Just above a robot's left foot the leg needs an outer half-shell; three a year. The datum is the ankle's axis at the leg's middle plane. Two lugs, 4 mm thick and centred on that plane, have 3.4 mm holes at 135 up/31 back and 77 up/28 back; screws arrive through them from the inner half. Inside are a 36 mm square column and a servo that reaches 25 out and 49 up. The shin's shell begins 155.25 up, where it is 43.5 out from the plane, 43 forward and 48 back. The foot tips by 45° each way. Its instep is 14.3 mm below the axis at 45 forward and slopes down toward the toe. Expect knocks, nothing more.

The shell has to carry on the shin's outline, so it starts at the size given there and narrows slightly toward the foot. It is printed in PA12 powder with a 3 mm wall and painted; there is no load to ask for more.

The lower edge is 24 above the ankle's axis. With the toes raised by 45°, the instep comes to about 3 mm from the front of that edge, so the shell can't reach much lower. Both ends are open, for the column above and the servo below.

Two columns, 9.5 across, run from the skin to the lugs. They have 2.3 mm pilot holes, 11 deep, for 2.9 thread-forming screws, so the outer face shows no screws. The shell stops 0.25 short of the middle plane, as the inner half does, and 0.5 short of the shin's shell, which makes even 0.5 mm seams with its neighbours.

The part in build123d (millimetres):

```python
"""Left ankle outer shell. The ankle's axis lies along x at y = 0, z = 85, and the leg's middle plane is x = 109.5; +x is out, +y back and +z up."""

import math
from bisect import bisect
from functools import cache
from itertools import accumulate
from build123d import *

def polar(radius, angle, centre=(0, 0)):
    return centre[0] + radius * math.cos(math.radians(angle)), centre[1] + radius * math.sin(math.radians(angle))


def symmetric(half):
    """A whole outline from its half at u >= 0."""
    return [*half, *((-p[0], *p[1:]) for p in reversed(half) if p[0])]


KNEE_Z = 555
LEG_X = 109.5
WALL = 3
SEAM = 0.5
LUG_T = 4
BOSS_D = 9.5
SEAT_T = 3
SHIN_ROWS = [(109, 67, 152, -40, 38, 3), (170, 67, 152, -41, 41, 2.8), (240, 66, 153, -43, 48, 2.7), (330, 64, 155, -46, 60, 2.6), (420, 62, 157, -49, 66, 2.6), (490, 63, 156, -49, 62, 2.7), (540, 64, 155, -48, 56, 2.8)]
FORMING = {2.2: (1.7, 2.6, 4.2, 1.8), 2.9: (2.3, 3.4, 5.5, 2.4)}
SHIN_SEAM_Z = 240
SHIN_SCREWS, ANKLE_SCREWS = [(-38, 405), (-34, 285), (50, 430), (40, 285)], [(31, 220), (28, 162)]
SHIN_LAND, SHIN_LAND_Y = [(LEG_X + u, *rest) for u, *rest in symmetric([(19, 438.6, 28), (29, 455)])], (50, 70)
SHIN_VENTS = (402, 340, 282)
AXES = {"x": Vector(1, 0, 0), "y": Vector(0, 1, 0), "z": Vector(0, 0, 1)}
ORIGIN = [(0, 0)]


def discs(d, spots=ORIGIN):
    return [Face(Wire.make_circle(d / 2, Plane((u, v, 0)))) for u, v in spots]


def corners(points):
    """For each corner (u, v) or (u, v, radius) of a closed outline: where its arc starts, its middle and its end."""
    out = []
    for before, point, after in zip([points[-1], *points], points, [*points[1:], points[0]]):
        at = Vector(*point[:2])
        a, b = ((Vector(*p[:2]) - at).normalized() for p in (before, after))
        radius, half = (point[2] if len(point) > 2 else 0), math.acos(max(-1, min(1, a.dot(b)))) / 2
        reach = radius / math.tan(half)
        out.append((at + a * reach, at + (a + b).normalized() * (radius / math.sin(half) - radius), at + b * reach) if radius else (at, None, at))
    return out


def outline(points):
    edges, bends = [], corners(points)
    for (start, middle, end), following in zip(bends, [*bends[1:], bends[0]]):
        if middle is not None:
            edges.append(Edge.make_three_point_arc(start, middle, end))
        if (following[0] - end).length > 1e-6:
            edges.append(Edge.make_line(end, following[0]))
    face = Face(Wire(edges))
    return [face if face.normal_at().Z > 0 else -face]


def rect(u0, u1, v0, v1, radius=0):
    return outline([(u0, v0, radius), (u1, v0, radius), (u1, v1, radius), (u0, v1, radius)])


def slot(a, b, width):
    side = Vector(a[1] - b[1], b[0] - a[0]).normalized() * width / 2
    along = Vector(side.Y, -side.X)
    a, b = Vector(*a) - along, Vector(*b) + along
    return outline([(p.X, p.Y, width / 2) for p in (a - side, b - side, b + side, a + side)])


def across(axis, at):
    return {"x": Plane.YZ.offset(at), "y": Plane.XZ.offset(-at), "z": Plane.XY.offset(at)}[axis]


def prisms(axis, start, end, shapes):
    return [Solid.extrude(across(axis, start) * shape, AXES[axis] * (end - start)) for shape in shapes]


def pad(axis, start, end, shapes, mode=Mode.ADD):
    """Sketch and extrude."""
    with BuildSketch(across(axis, start)) as sketch:
        add(shapes)
    extrude(sketch.sketch, amount=abs(end - start), dir=AXES[axis] * math.copysign(1, end - start), mode=mode)


def pocket(axis, start, end, shapes):
    pad(axis, start, end, shapes, Mode.SUBTRACT)


def section(z, x0, x1, y0, y1, n, seam):
    """A rounded outline at height z, as two splines that meet at its sides (seam 0) or at its front and back (seam 90)."""
    middle, edges = Vector((x0 + x1) / 2, (y0 + y1) / 2, z), []
    full = lambda v: math.copysign(abs(round(v, 12)) ** (2 / n), v)
    for first in (seam, seam + 180):
        fine = [middle + Vector(full(c) * (x1 - x0) / 2, full(s) * (y1 - y0) / 2) for c, s in (polar(1, first + k * 0.45) for k in range(401))]
        run = [0, *accumulate((b - a).length for a, b in zip(fine, fine[1:]))]
        spots = [(bisect(run, s := run[-1] * k / 14) - 1, s) for k in range(1, 14)]
        points = [fine[0], *(fine[i] + (fine[i + 1] - fine[i]) * ((s - run[i]) / (run[i + 1] - run[i])) for i, s in spots), fine[-1]]
        edges.append(Edge.make_spline(points, [Vector(*polar(run[-1] / 14, first + turn)) for turn in (90, 270)], parameters=list(range(15)), scale=False))
    return Wire(edges)


def even(rows):
    """Rows at even steps, on curves that pass through the given ones and never overshoot them."""
    steps = [math.hypot(b[0] - a[0], max(abs(v - u) for u, v in zip(a[1:5], b[1:5]))) for a, b in zip(rows, rows[1:])]
    rates = [[(v - u) / h for u, v in zip(a, b)] for a, b, h in zip(rows, rows[1:], steps)]
    slopes = [rates[0], *([2 * p * q / (p + q) if p * q > 0 else 0 for p, q in zip(a, b)] for a, b in zip(rates, rates[1:])), rates[-1]]
    out, count = [], 2 * len(rows) + 2
    for i in range(count):
        s, k = i * sum(steps) / (count - 1), 0
        while k < len(steps) - 1 and s > steps[k]:
            s, k = s - steps[k], k + 1
        t, h = s / steps[k], steps[k]
        out.append([(1 + 2 * t) * (1 - t) ** 2 * a + t * (1 - t) ** 2 * h * p + t * t * (3 - 2 * t) * b + t * t * (t - 1) * h * q for a, b, p, q in zip(rows[k], rows[k + 1], slopes[k], slopes[k + 1])])
    return out


def body(rows, wall=0.0, seam=0, closed=False):
    """A smooth solid through the rows. With a wall it is the room inside, which runs out at the bottom, and at the top unless that is closed."""
    rows, inward = even(rows), (1, -1, 1, -1)
    if wall:
        inner = []
        for k, row in enumerate(rows):
            a, b = rows[max(k - 1, 0)], rows[min(k + 1, len(rows) - 1)]
            leans = [(b[i] - a[i]) * way / (b[0] - a[0]) for i, way in enumerate(inward, 1)]
            drop = wall * math.sin(math.atan(sum(leans) / 4))
            inner.append([row[0] - drop, *(row[i] + way * (wall * math.hypot(1, lean) - lean * drop) for i, (way, lean) in enumerate(zip(inward, leans), 1)), row[5]])
        inner[0][0] = rows[0][0] - 1
        inner[-1][0] = rows[-1][0] + (-wall if closed else 1)
        rows = inner
    return Solid.make_loft([section(*row, seam) for row in rows])


def room(rows, bosses, wall=WALL, **shape):
    """The hollow of a shell, with its bosses left standing."""
    with BuildPart() as part:
        add(body(rows, wall, **shape))
        add(bosses, mode=Mode.SUBTRACT)
    return part.part


def clamp_bosses(axis, seam, spots):
    """Columns from both halves of a shell to the lugs of its frame."""
    return [column for way in (-1, 1) for column in prisms(axis, seam + way * LUG_T / 2, seam + way * 200, discs(BOSS_D, spots))]


def clamp_holes(axis, seam, spots, head=-1):
    """A thread-forming screw goes through the half on the `head` side and the lug into the other half."""
    pilot, clear, head_d, _ = FORMING[2.9]
    seat = seam + head * (LUG_T / 2 + SEAT_T)
    add([*prisms(axis, seat, seam + head * 200, discs(head_d + 0.9, spots)), *prisms(axis, seam, seat, discs(clear, spots)), *prisms(axis, seam, seam - head * 13, discs(pilot, spots))], mode=Mode.SUBTRACT)


def half(shell, axis, seam, way, z0=-2000, z1=2000):
    with BuildPart() as part:
        add(shell)
        pad(axis, seam + way * SEAM / 2, seam + way * 400, rect(-400, 400, z0, z1), Mode.INTERSECT)
    return part.part


@cache
def shin_shell():
    with BuildPart() as part:
        add(body(SHIN_ROWS))
        add(room(SHIN_ROWS, clamp_bosses("x", LEG_X, SHIN_SCREWS + ANKLE_SCREWS)), mode=Mode.SUBTRACT)
        pocket("x", 0, 200, outline([(-70, KNEE_Z - 17), (-38, KNEE_Z - 20, 30), (-8, KNEE_Z - 42, 30), (24, KNEE_Z - 45, 16), (80, KNEE_Z - 146), (80, 600), (-70, 600)])
               + [f for z in SHIN_VENTS for f in slot((-16, z + 10), (24, z - 12), 17)])
        pocket("y", *SHIN_LAND_Y, outline(SHIN_LAND))
        clamp_holes("x", LEG_X, SHIN_SCREWS + ANKLE_SCREWS)
    return part.part


@cache
def make_left_ankle_outer_shell():
    return half(shin_shell(), "x", LEG_X, 1, z1=SHIN_SEAM_Z - SEAM / 2)


result = make_left_ankle_outer_shell()
```
